A drone's camera gimbal comes off by hand for transport or repair. This is the fixed half of its coupling, 400 a year.

All heights are in mm above the joint face, where the gimbal's flange meets this piece.

- Hanger plate at 8: clearance holes for four M2.5 screws from above, at radius 16, at 45°, 135° and so on; 20 mm hole in the middle for the wires.
- Union ring from below: M42 × 1, with 5.5 of thread from the joint face up.
- Seal: a 40 × 1.5 O-ring round this piece, squeezed by the ring's plain 42.4 mm bore above its thread; it also brakes the ring.
- Gimbal flange: two 2 mm dowels stand up 4 at radius 16.5, at 90° and 250°, so that it goes on one way round only.
- Load: 0.5 kg at 3 g, 15 N, plus vibration and rain.

With only 15 N to carry, the interfaces size this piece. It is a plain ring turned from 6061-T6, 8 mm high, with its holes drilled in a jig afterwards, then anodised.

The outside carries the M42 × 1 thread over the lower 6 mm, with a 0.7 mm chamfer to start the union ring. Above it a 40 mm neck, 2 mm high, seats the O-ring. The ring's bore leaves the 1.5 mm cord 1.2 mm, a squeeze of 20%.

The bore is 25 mm, so the plate's 20 mm hole stays the narrowest place for the wires. That leaves over 2 mm of metal inside the four M2.5 threads, which run right through.

The dowel holes are 2.2 mm, loose enough to find by hand. They also go right through, which leaves 4 mm above the dowels, so a little dirt can't hold the joint open.

The model, in CadQuery:

```python
"""Gimbal socket."""

import math
import cadquery as cq

LOWER_SPIDER_Z = 270.5
COUPLING_D, COUPLING_Z, COUPLING_SCREW_R = 42, 262.5, 16  # M42 x 1
O_RING_BORE = 40
DOWEL_R, DOWEL_HOLE, DOWEL_ANGLES = 16.5, 2.2, (90, 250)  # the gimbal couples one way round only


def polar(r, count, start=45):
    return [(r * math.cos(a := math.radians(start + 360 * k / count)), r * math.sin(a)) for k in range(count)]


DOWELS = [polar(DOWEL_R, 1, angle)[0] for angle in DOWEL_ANGLES]
SOCKET_TOP = LOWER_SPIDER_Z - COUPLING_Z
GIMBAL_SOCKET_PROFILE = [(COUPLING_D / 2 - 0.7, 0), (COUPLING_D / 2, 0.7), (COUPLING_D / 2, SOCKET_TOP - 2), (O_RING_BORE / 2, SOCKET_TOP - 2), (O_RING_BORE / 2, SOCKET_TOP)]
COUPLING_BORE = 25

gimbal_socket = (
    cq.Workplane("XZ")
    .polyline([(COUPLING_BORE / 2, 0), *GIMBAL_SOCKET_PROFILE, (COUPLING_BORE / 2, SOCKET_TOP)])
    .close()
    .revolve(360, (0, 0, 0), (0, 1, 0))
)
screw_holes = cq.Workplane("XY").pushPoints(polar(COUPLING_SCREW_R, 4)).circle(2.5 / 2).extrude(SOCKET_TOP)
dowel_holes = cq.Workplane("XY").pushPoints(DOWELS).circle(DOWEL_HOLE / 2).extrude(SOCKET_TOP)

result = gimbal_socket.cut(screw_holes).cut(dowel_holes)
```
